Owners lift this basket out of a pool robot to rinse it. Two clip-in filter panels close its broad faces. Datum: centre of its underside; x along its length, y up, z through its thickness.

- Guides in the hull leave 260.6 mm along x and, at their foot, 54.8 along z. The end at +x has a forked guide with a 4.6 gap, the other a single guide 23 high; it must go in one way round only.
- Water enters from below through an 18 x 130 slot centred at x -43, z 4. A rubber flap there has three 3 mm plugs, at x -93, -43 and 7, z -11.7.
- Panels: 259.4 x 143.4 flanges, 2 thick; frames 254.9 x 138.9 enter 10 deep. Each has three 12 mm tongues below at x 0 and ±90, 19 from the mid-plane, and two sprung loops above at x ±78, 12 wide inside, with their bars at y 144.2, 8 to 12 from the mid-plane.
- The shut lid is at y 213.5 and must hold the basket down. A latch, 16 wide, hangs to 211.3 in its middle.
- Holds 1 kg of wet debris. 40,000 a year.

The panels close both faces, so the carrier is only a ring with a grip: 260 x 144 mm outside, 50 mm deep, with walls 2.5 mm thick at the mid-plane, which the draft thins to 2.0 at the edges. With the two flanges it is 54 mm thick and slides between the guides. PP-GF30 stays stiff in such thin walls and doesn't take up water. The ring is injection moulded and parts at its mid-plane; slides form the intake, the tongues' windows and the shoulders of the catches.

The grip rises to 213 mm, so the shut lid stops it after 0.5 mm, and the intake can't rise further off its seat. A notch in its top clears the latch. The opening below is 84 mm wide, enough for a hand.

A 3.6 mm key at one end fits the fork. Turned round, it lands on the single guide, the carrier stands 15 mm high and the lid won't shut. On top, ramped catches about 1 mm high let the panels' loops snap over.

The model, in CadQuery:

```python
"""Filter carrier. x runs across the robot, y is up, and the panels go in along z. The origin is the centre of the ring, 72 above its underside. The shut lid holds it down by the grip on its chimney, the raised rim of the hull's intake."""

import math
import cadquery as cq

DRAFT = 1
DEEP_DRAFT = 0.6
CORNER_R = 1.25
INTAKE_X, INTAKE_Y, INTAKE_SIZE, CHIMNEY_Z = 88, -43, (18, 130), 28
FILTER_X = 84
FILTER_SIZE = (260, 144, 54)
FILTER_WALL = 2.5
PANEL_FLANGE = 2
FILTER_KEY = (6, 32, 3.6)
CATCH_X = 78
CATCH_Z = 12
CATCH_WIDTH = 11
CATCH_HEIGHT = 0.8
BARB_XS, BARB_WIDTH, BARB_Z, PLUG_YS, PLUG_X, PLUG_D = (-90, 0, 90), 12, 21, (-50, 0, 50), 11.7, 3
GRIP_Z = 241


def slope(length, degrees):
    return length * math.tan(math.radians(degrees))


def both(half):
    """An outline from its right half."""
    return [*half, *((-x, y) for x, y in reversed(half))]


def oblong(width, height, radius):
    return cq.Sketch().rect(width, height).vertices().fillet(radius)


def downward(x, y, z):
    """A workplane that faces down, for cuts that narrow toward the middle plane."""
    return cq.Workplane(cq.Plane((x, y, z), (1, 0, 0), (0, 0, -1)))


def pair(x0, x1, y0, y1):
    """Selects what lies between x0 and x1, on the right and on the left."""
    right = cq.selectors.BoxSelector((x0, y0, -1), (x1, y1, 1))
    left = cq.selectors.BoxSelector((-x1, y0, -1), (-x0, y1, 1))
    return right + left


FILTER_FLOOR = FILTER_WALL - FILTER_SIZE[1] / 2
INTAKE_OFFSET = INTAKE_X - FILTER_X
CARRIER_EDGE = FILTER_SIZE[2] / 2 - PANEL_FLANGE
LOOP_FOOT = FILTER_SIZE[1] / 2 + 0.2

width, height, _ = FILTER_SIZE
edge, top = height / 2, GRIP_Z - CHIMNEY_Z - height / 2

# the ring, from the middle plane up
inset = FILTER_WALL - slope(CARRIER_EDGE, DEEP_DRAFT)
room = (
    downward(0, 0, CARRIER_EDGE)
    .placeSketch(oblong(width - 2 * inset, height - 2 * inset, 8 - inset))
    .extrude(CARRIER_EDGE, taper=DEEP_DRAFT)
)
carrier = (
    cq.Workplane("XY")
    .placeSketch(oblong(width, height, 8))
    .extrude(CARRIER_EDGE, taper=DEEP_DRAFT)
    .cut(room)
)

# the grip and its opening
outline = both([(120, edge - 1), (120, edge + 6), (58, edge + 9), (50, top), (12, top), (10, top - 3)])
grip = (
    cq.Sketch()
    .polygon([*outline, outline[0]])
    .vertices(pair(119, 121, edge + 5, edge + 7))
    .fillet(3)
    .reset()
    .vertices(pair(49, 59, edge + 8, top + 1))
    .fillet(8)
    .reset()
    .vertices(pair(9, 11, top - 4, top - 2))
    .fillet(1)
    .reset()
)
opening = (
    downward(0, (edge + 9 + top - 13) / 2, 1.8)
    .placeSketch(oblong(84, top - 13 - (edge + 9), 8))
    .extrude(1.8, taper=DRAFT)
)
carrier = (
    carrier.union(cq.Workplane("XY").placeSketch(grip).extrude(1.8, taper=DRAFT))
    .cut(opening)
    .edges(cq.selectors.BoxSelector((-1, edge - 0.5, 1.7), (1, edge + 0.5, 1.9)))
    .fillet(CORNER_R)  # root of the grip
)

# it goes in one way round only
key = (
    cq.Workplane("XY", origin=((width + FILTER_KEY[0] - 1) / 2, (8 + FILTER_KEY[1]) / 2 - edge, 0))
    .placeSketch(oblong(FILTER_KEY[0] + 1, FILTER_KEY[1] - 8, 1))
    .extrude(FILTER_KEY[2] / 2, taper=DRAFT)
)
carrier = carrier.union(key)

# catches for the panels' loops
catch = [
    (edge - 1, CATCH_Z + 0.1),
    (LOOP_FOOT + CATCH_HEIGHT, CATCH_Z + 0.1),
    (LOOP_FOOT + CATCH_HEIGHT, CATCH_Z + 2),
    (edge - 1, CATCH_Z + 9),
]
for x in (CATCH_X, -CATCH_X):
    carrier = carrier.union(
        cq.Workplane("YZ", origin=(x - CATCH_WIDTH / 2, 0, 0)).polyline(catch).close().extrude(CATCH_WIDTH)
    )

carrier = carrier.mirror("XY", union=True)

# In the bottom: the intake, the flap's holes, and windows for the panels' tongues.
inner, reach = FILTER_FLOOR + 1, 4
windows = (
    cq.Workplane("XZ", origin=(0, inner, 0))
    .pushPoints([(x, side * (BARB_Z - 1.9)) for x in BARB_XS for side in (1, -1)])
    .rect(BARB_WIDTH + 1, 4)
    .extrude(reach)
)
intake = (
    cq.Workplane("XZ", origin=(INTAKE_Y, inner, INTAKE_OFFSET))
    .placeSketch(oblong(INTAKE_SIZE[1], INTAKE_SIZE[0], 3))
    .extrude(reach)
)
plugs = (
    cq.Workplane("XZ", origin=(0, inner, 0))
    .pushPoints([(INTAKE_Y + y, -PLUG_X) for y in PLUG_YS])
    .circle(PLUG_D / 2)
    .extrude(reach)
)

result = carrier.cut(windows).cut(intake).cut(plugs)
```
